When a sextant's arm is unclamped, a light drag must keep it where it is left, so something fixed to the arm's drive housing has to press on the back of the frame's limb with about 5 N while sliding along it. Measured outward from the pivot, the housing's underside offers M2 threads at 145 and 160 mm, on a strip 6 mm wide whose outer edge is rounded; the limb's back lies 4 mm higher and spans 122.5 to 142 mm, and the frame's feet reach out to 121.8 mm. It works in salt air, and 600 a year are wanted.

A steady 5 N over a 4 mm step, in a strip 6 mm wide, calls for a leaf. I use stainless 301 spring strip, 0.4 mm thick and 4.5 mm wide, laser cut and formed.

The leaf lies flat under two screws, which keep it from swivelling. It rises from 142 to 127.5 mm and ends in a short flat at 124 mm, on the limb and 2 mm clear of the feet. Its bends have a 1.6 mm inside radius, four times the thickness, to avoid cracking.

The shape shown is the fitted one. Forming it 6° further gives about 1.5 mm of preload at the tip: 3 x 190,000 x 0.024 x 1.5/15.5³ = 5.5 N. Beside the screw head, 5 N gives 5 x 15.5/(4.5 x 0.4²/6) = 650 MPa, which hard-rolled 301 carries. The force should be measured on first samples.

The model, in OpenSCAD:

```openscad
// Drag spring.

$fn = 96;

FRAME_T = 6;
BOX_BOTTOM = -10;
DRAG_W = 4.5;
DRAG_T = 0.4;
DRAG_R = 1.6;
DRAG_SCREWS = [160, 145];
DRAG_ENDS = [163, 124];
DRAG_BENDS = [142, 127.5];
CLEAR = [[2, 2.2], [3, 3.2], [4, 4.5]];  // clearance hole for each thread size
eps = 0.01;

// The drag spring's middle line: outward from the pivot, and up from the housing's underside.
function drag_line() =
    let (low = -DRAG_T / 2, high = -FRAME_T - BOX_BOTTOM - DRAG_T / 2)
    [[DRAG_ENDS[0], low], [DRAG_BENDS[0], low], [DRAG_BENDS[1], high], [DRAG_ENDS[1], high]];

// Points of an arc about c, from angle a0 to angle a1.
function arc(c, r, a0, a1) =
    let (n = ceil(abs(a1 - a0) * $fn / 360))
    [for (i = [0:n]) let (a = a0 + (a1 - a0) * i / n) c + r * [cos(a), sin(a)]];

// A strip of width w, bent up and level again along the corners of its middle line, with inside radius r.
module bent_strip(line, t, r, w) {
    h = t / 2;
    low = line[0][1];
    high = line[3][1];
    slope = atan2(high - low, line[1][0] - line[2][0]);
    setback = (r + h) * tan(slope / 2);

    // the lower bend is hollow above, the upper bend is hollow below
    lower = line[1] + [setback, r + h];
    upper = line[2] - [setback, r + h];

    under = concat(
        [line[0] - [0, h]],
        arc(lower, r + t, -90, -90 - slope),
        arc(upper, r, 90 - slope, 90),
        [line[3] - [0, h]]
    );
    over = concat(
        [line[3] + [0, h]],
        arc(upper, r + t, 90, 90 - slope),
        arc(lower, r, -90 - slope, -90),
        [line[0] + [0, h]]
    );

    rotate([90, 0, 0])
        linear_extrude(w, center = true)
            polygon(concat(under, over));
}

module spring() {
    difference() {
        bent_strip(drag_line(), DRAG_T, DRAG_R, DRAG_W);
        for (x = DRAG_SCREWS)
            translate([x, 0, -DRAG_T - eps])
                cylinder(h = DRAG_T + 2 * eps, d = lookup(2, CLEAR));
    }
}

spring();
```
